The servo needs a label that shows brand, torque and voltage, and that survives mud, hosing down and a wipe with a greasy cloth. It goes on the flat top of a moulded nylon cover, in a recess 10.6 × 15.6 mm, 0.2 deep, with 0.5 corner radii. It is put on by hand as one of the last steps, and no edge may stand above the recess where a fingernail or a jet of water could lift it. We use 200,000 a year.

Self-adhesive PET film stands water and grease, and a steel-rule die cuts one at each stroke. The label is 9.8 × 14.8, so 0.4 stays free all round and a label placed slightly off still lies flat. At 0.15 thick it ends 0.05 below the rim of the recess, which shields its edges. The corners are rounded 0.5, because a sharp corner is the first to peel.

The part in FreeCAD (millimetres):

```python
"""Label."""

import FreeCAD as App
import Part
from FreeCAD import Vector

LABEL_L = 9.8
LABEL_W = 14.8
LABEL_T = 0.15
LABEL_R = 0.5

label = Part.makeBox(LABEL_L, LABEL_W, LABEL_T, Vector(-LABEL_L / 2, -LABEL_W / 2, 0))
corners = [
    e for e in label.Edges
    if abs(e.Vertexes[0].Z - e.Vertexes[-1].Z) > LABEL_T / 2
]
label = label.makeFillet(LABEL_R, corners)

result = label
Part.show(result)
```
